- Main frame of a miniature vise: it has the fixed jaw, guides the moving jaw and grips a table edge.
- Datum: x = 0 at the fixed gripping face, positive toward the moving jaw; z = 0 where that jaw slides.
- Moving jaw: face 35.4 wide, z 23.8 to 30.2. Its block spans x 10 to 29.5 when shut and travels 30 mm. Its dovetail slot has 45° flanks, an 11 mm mouth, 15.3 mm width at z 3.6 and a roof at z 5.6.
- Jaw screw: 8 mm shank at z 12.5. Its 11 mm head bears at x -24.7; a 12 mm clip sits 16 mm along from the head.
- Clamp screw: upright M8 at x 19, with a pad 3 mm deep on top.
- Tabletop: 10 to 30 mm thick, lying below the moving jaw's slide.
- Loads: 700 N in the jaw screw, 500 N on the jaw at z 27, 800 N on the table.
- Indoors; 100,000 a year.

One A380 die casting keeps gripping face, rail and table seat in line without fitting, and this volume pays for the die. It parts on the middle plane, with 1.5° draft; the table seat is left flat.

The lug lies 38.5 mm below the seat. Less 3 mm of pad, that takes tables up to 35.5 mm. The rail ends at x 44.5, so 4.5 mm still guides the jaw at 30 mm open. Its flanks stand 0.12 mm off the slot's, room for paint.

The upright is an I-section. Under the table load the shelf, 5.5 mm thick, is worked hardest: 800 N at 14 mm from the end of the throat's radius gives about 93 MPa, before the radius raises it. That radius is therefore 6 mm.

The post is 13.5 mm deep, short enough to fit between head and clip, with an 8.3 mm bore. Bore and M8 thread are cut after painting, so nothing is masked.

The model, in CadQuery:

```python
"""Body. Here x = 0 is the post's outer face, so the fixed gripping face lies at x = 25; z is as in the brief."""

from math import copysign, cos, radians, sin, tan
import cadquery as cq

THREAD = 8
EDGE, CORNER, BLEND, ROOT_R = 1, 2, 1.5, 0.6
DRAFT = 1.5
SUNK = 0.5  # how far a feature reaches into its neighbour
JAW_X = 25
JAW_TOP = 30.5
JAW_H = 7
FIXED_L = 13.5
JAW_HEEL_R = 3
GRIP_R = 0.6
JAW_W = 36
POST_L, POST_H, NECK_X, NECK_Z, SCREW_Z, BORE_MOUTH = 13.5, 21.5, 6, 23.5, 12.5, 10
SHELF_L, SHELF_T, NOSE_R = 75.5, 5.5, 10
SPINE_X, SPINE_ANGLE, FLANGE_T, RIM_T = 24, 14, 3, 2.7
THROAT, THROAT_R, HEEL_R = 38.5, 6, 5
CLAMP_X, LUG_R, LUG_T, LUG_BACK = 44, 8.5, 8.5, 5
RAIL_END, RAIL_H, RIB_H = 69.5, 4.5, 0.8  # the rail's foot runs on to the post as a low rib
RAIL_X, RAMP_L, RAMP_R = 35.5, 3.5, 5  # the rail rises from the rib inside the shut jaw
POST_W, SHELF_W, RIM_W, WEB_T = 15, 26, 6, 1  # widths at the level of the shelf's top
SIDE_LEAN, WEB_LEAN = 4.5, -5.5  # the flange narrows toward the lug, web and rim thicken toward the heel
BORE, SEAT_D, SEAT_DEPTH = 8.3, 11.6, 0.3  # bearing and flat seat for the jaw screw
POCKET_W, POCKET_H, POCKET_Z, POCKET_DEPTH = 9, 7, 1.5, 9.5  # cores out the thick foot of the post
RAIL_W, RAIL_ANGLE, RAIL_LAND, RAIL_COVE, LEAD_R = 15, 45, 0.9, 1, 0.4  # dovetail, with a rounded end that leads the jaw on
TROUGH_W, TROUGH_DEPTH, TROUGH_ANGLE, TROUGH_FALL = 4, 1.4, 30, 2.2  # along the rail's top, deepest at its end
NECK_R = 0.2
LUG_TOP = -SHELF_T - THROAT
FRAME_BOTTOM = LUG_TOP - LUG_T
JAW_BOTTOM, GUSSET_TOP = JAW_TOP - JAW_H, JAW_TOP - SUNK


def outline(workplane, *corners):
    """A closed wire through corners (u, v), or (u, v, radius) where they are round."""
    points = [cq.Vector(*c[:2]) for c in corners]
    turns = []
    for i, corner in enumerate(corners):
        point, radius = points[i], corner[2] if corner[2:] else 0
        back = (points[i - 1] - point).normalized()
        on = (points[(i + 1) % len(points)] - point).normalized()
        half = back.getAngle(on) / 2
        middle = point + (back + on).normalized() * (radius / sin(half) - radius)
        setback = radius / tan(half)
        turns.append([p.toTuple()[:2] for p in (point + back * setback, middle, point + on * setback)])
    path = workplane.moveTo(*turns[-1][2])
    for corner, (start, middle, end) in zip(corners, turns):
        path = path.lineTo(*start)
        if corner[2:]:
            path = path.threePointArc(middle, end)
    return path.close()


def drafted(corners, depth, flat=None):
    """The corners of an anticlockwise outline, so far out from the middle plane; a wall at the height flat has no draft."""
    inset = depth * tan(radians(DRAFT))
    moved = []
    for i, (x, z, *radius) in enumerate(corners):
        before, after = corners[i - 1], corners[(i + 1) % len(corners)]
        u = cq.Vector(x - before[0], z - before[1]).normalized()
        v = cq.Vector(after[0] - x, after[1] - z).normalized()
        turn = u.cross(v).z
        inset_u = 0 if before[1] == z == flat else inset
        inset_v = 0 if after[1] == z == flat else inset
        move = (v * inset_u - u * inset_v) * (1 / turn)
        moved.append((x + move.x, z + move.y, *[r - copysign(inset, turn) for r in radius]))
    return moved


def side_face(width, lean=0):
    """The near side of a feature that is so wide at z = 0 and narrows downward."""
    return cq.Plane((0, -width / 2, 0), (1, 0, 0), (0, cos(radians(lean)), sin(radians(lean))))


def slab(width, *corners, edge=EDGE, lean=0, flat=None):
    """The near half of a side outline, drafted from the middle plane, with its outer edges rounded; a wall at the height flat has no draft."""
    depth = width / 2 + 4 * CORNER
    middle = outline(cq.Workplane("XZ"), *corners).val()
    outer = outline(cq.Workplane("XZ", origin=(0, -depth, 0)), *drafted(corners, depth, flat)).val()
    half = cq.Workplane(obj=cq.Solid.makeLoft([middle, outer], True))
    half = half.intersect(cq.Workplane(side_face(width, lean)).rect(4 * SHELF_L, 4 * SHELF_L).extrude(SHELF_L))
    if edge:
        half = half.faces("<Y").edges().fillet(edge)
    return half


def both_sides(*corners):
    """All corners of a section across the vise, from the corners (y, z) of one side."""
    return [*corners, *[(-y, *rest) for y, *rest in reversed(corners)]]


def flank(z):
    """A point on the rail's undercut flank."""
    return RAIL_W / 2 - (RAIL_H - RAIL_LAND - z) / tan(radians(RAIL_ANGLE)), z


def trough(height):
    """The room in the rail's trough, so high over its floor."""
    floor, mouth = TROUGH_W / 2, TROUGH_W / 2 + height * tan(radians(TROUGH_ANGLE))
    end = cq.Plane((RAIL_END, 0, RAIL_H - TROUGH_DEPTH), (0, 1, 0), (1, 0, -tan(radians(TROUGH_FALL))))
    section = outline(cq.Workplane(end), *both_sides((floor, 0, EDGE), (mouth, height)))
    return section.extrude(RAIL_END - JAW_X - CORNER, both=True)


def spine(z, inset=0):
    """A point on the frame's slanted back, or so far inside it."""
    return -z * tan(radians(SPINE_ANGLE)) + inset / cos(radians(SPINE_ANGLE)), z


def edge_at(part, *point):
    """The part's edge nearest to a point."""
    vertex = cq.Vertex.makeVertex(*point)
    return part.newObject([min(part.edges().vals(), key=lambda edge: edge.distance(vertex))])


def clamp_frame():
    """Near half of the C: shelf, inner flange and lug, with a rimmed web behind the flange."""
    nose_x, lug_x, web_x = CLAMP_X + LUG_R, CLAMP_X - LUG_BACK, SPINE_X - FLANGE_T
    top, web_z, rim_z = 2 * SUNK - SHELF_T, LUG_TOP - FLANGE_T, FRAME_BOTTOM + RIM_T
    frame = slab(SHELF_W, (0, 0), spine(-SHELF_T + SUNK), (web_x, -SHELF_T + SUNK, FLANGE_T),
                 (web_x, web_z, THROAT_R + FLANGE_T), (lug_x, web_z, EDGE), (lug_x, FRAME_BOTTOM),
                 (nose_x, FRAME_BOTTOM), (nose_x, LUG_TOP), (SPINE_X, LUG_TOP, THROAT_R),
                 (SPINE_X, -SHELF_T), (SHELF_L, -SHELF_T), (SHELF_L, 0),
                 edge=0, lean=SIDE_LEAN, flat=-SHELF_T)
    # The flat table seat runs into the throat's radius
    frame = edge_at(frame, SPINE_X, -SHELF_W / 4, -SHELF_T).fillet(THROAT_R)
    # Round noses on shelf and lug, then the edges all round the side
    frame = edge_at(frame, SHELF_L, -SHELF_W / 2, -SHELF_T / 2).fillet(NOSE_R)
    frame = edge_at(frame, nose_x, -LUG_R, LUG_TOP - LUG_T / 2).fillet(LUG_R - SUNK)
    side = cq.selectors.ParallelDirSelector(side_face(SHELF_W, SIDE_LEAN).zDir)
    frame = (
        frame.faces(side).edges()
        .filter(lambda e: e.Center().x < CLAMP_X or e.Length() > 2 * LUG_T)
        .fillet(EDGE)
    )
    # Outer rim
    frame = frame.union(
        slab(RIM_W, spine(-EDGE), (*spine(FRAME_BOTTOM), HEEL_R), (CLAMP_X, FRAME_BOTTOM), (CLAMP_X, rim_z),
             (*spine(rim_z, RIM_T), HEEL_R - RIM_T), (*spine(top, RIM_T), FLANGE_T), (POST_L, top), (POST_L, -EDGE),
             lean=WEB_LEAN))
    # Web, blended into rim and flange
    frame = frame.union(
        slab(WEB_T, spine(top, EDGE), (*spine(FRAME_BOTTOM + EDGE, EDGE), HEEL_R), (CLAMP_X, FRAME_BOTTOM + EDGE),
             (CLAMP_X, LUG_TOP - EDGE), (SPINE_X - EDGE, LUG_TOP - EDGE, THROAT_R), (SPINE_X - EDGE, top),
             edge=0, lean=WEB_LEAN))
    web = cq.selectors.ParallelDirSelector(side_face(WEB_T, WEB_LEAN).zDir)
    return frame.faces(web).faces(">Y").edges().fillet(ROOT_R)


def fixed_jaw():
    """Near half of the post, with its gusset and the wide jaw bar."""
    back, toe = JAW_X - FIXED_L, POST_L + 2 * CORNER
    side, foot = POST_W / 2, CORNER - SHELF_T
    cove, ledge = side - 0.1, side + BLEND
    post = slab(POST_W, (0, 0), spine(foot), (toe, foot), (toe, -SUNK), (POST_L, -SUNK, CORNER + SUNK),
                (POST_L, JAW_BOTTOM + SUNK, CORNER + SUNK), (toe, JAW_BOTTOM + SUNK), (toe, GUSSET_TOP),
                (back, GUSSET_TOP, BLEND), (NECK_X, NECK_Z, EDGE), (0, POST_H, CORNER))
    post = post.union(
        slab(JAW_W, (back, JAW_BOTTOM, JAW_HEEL_R), (JAW_X + CORNER, JAW_BOTTOM), (JAW_X + CORNER, JAW_TOP), (back, JAW_TOP, CORNER)))
    # Flat gripping face
    post = post.cut(cq.Workplane("YZ", origin=(JAW_X, 0, 0)).rect(2 * JAW_W, 4 * JAW_TOP).extrude(4 * CORNER))
    post = post.faces(">X").edges().filter(lambda e: e.Center().y < -EDGE).fillet(GRIP_R)
    post = edge_at(post, back, -side, JAW_TOP - JAW_H / 2).fillet(BLEND)
    # Cove along the foot of the post
    section = outline(cq.Workplane("YZ", origin=(BLEND, 0, 0)), (0, foot), (-ledge, foot), (-ledge, -SUNK),
                      (-cove, -SUNK, BLEND), (-cove, CORNER), (0, CORNER))
    return post.union(section.extrude(POST_L - 2 * BLEND))


def rail():
    """Near half of the dovetail rail, with the ramp and rib that lead it into the post."""
    half = slab(RAIL_W, (POST_L - CORNER, -1), (RAIL_END, -1), (RAIL_END, RAIL_H, EDGE), (RAIL_X + RAMP_L, RAIL_H, CORNER),
                (RAIL_X, RIB_H, RAMP_R), (POST_L - CORNER, RIB_H), edge=EDGE / 2)
    # Undercut flank, rounded at its end
    half = half.intersect(outline(cq.Workplane("YZ"), *both_sides(flank(-1), flank(RAIL_H + 1))).extrude(SHELF_L))
    return edge_at(half, RAIL_END, -flank(RAIL_H / 2)[0], RAIL_H / 2).fillet(LEAD_R)


def body_blank():
    """The body as cast, before its holes are cored and drilled."""
    body = clamp_frame().union(fixed_jaw()).union(rail())
    body = edge_at(body, RAIL_END, -EDGE, 0).fillet(RAIL_COVE)  # runs on along the rail's foot
    body = body.mirror("XZ", union=True)
    body = body.cut(trough(RAIL_H))
    # Seat for the screw's head, and the pocket under it
    body = body.cut(cq.Workplane("YZ", origin=(0, 0, SCREW_Z)).circle(SEAT_D / 2).extrude(SEAT_DEPTH))
    pocket = (
        outline(cq.Workplane("YZ", origin=(0, 0, POCKET_Z)),
                *both_sides((POCKET_W / 2, -POCKET_H / 2, CORNER), (POCKET_W / 2, POCKET_H / 2, CORNER)))
        .extrude(POCKET_DEPTH, taper=2 * DRAFT)
        .faces(">X").edges().fillet(EDGE)
    )
    body = body.cut(pocket)
    # Flared inner mouth of the bore
    mouth = cq.Solid.makeCone(BORE_MOUTH / 2 - BLEND, BORE_MOUTH / 2 + BLEND, 2 * BLEND,
                              cq.Vector(POST_L - BLEND, 0, SCREW_Z), cq.Vector(1, 0, 0))
    return body.cut(cq.Workplane(obj=mouth))


body = body_blank()
# Bore for the jaw screw, its mouth clear of the radius under the head; thread for the clamp screw
body = (
    body.copyWorkplane(cq.Workplane(cq.Plane((SEAT_DEPTH, 0, SCREW_Z), (0, 1, 0), (-1, 0, 0))))
    .cskHole(BORE, BORE + 2 * NECK_R, 90, POST_L + EDGE)
)
body = (
    body.copyWorkplane(cq.Workplane("XY", origin=(CLAMP_X, 0, LUG_TOP)))
    .hole(THREAD, LUG_T + EDGE)
)

result = body
```
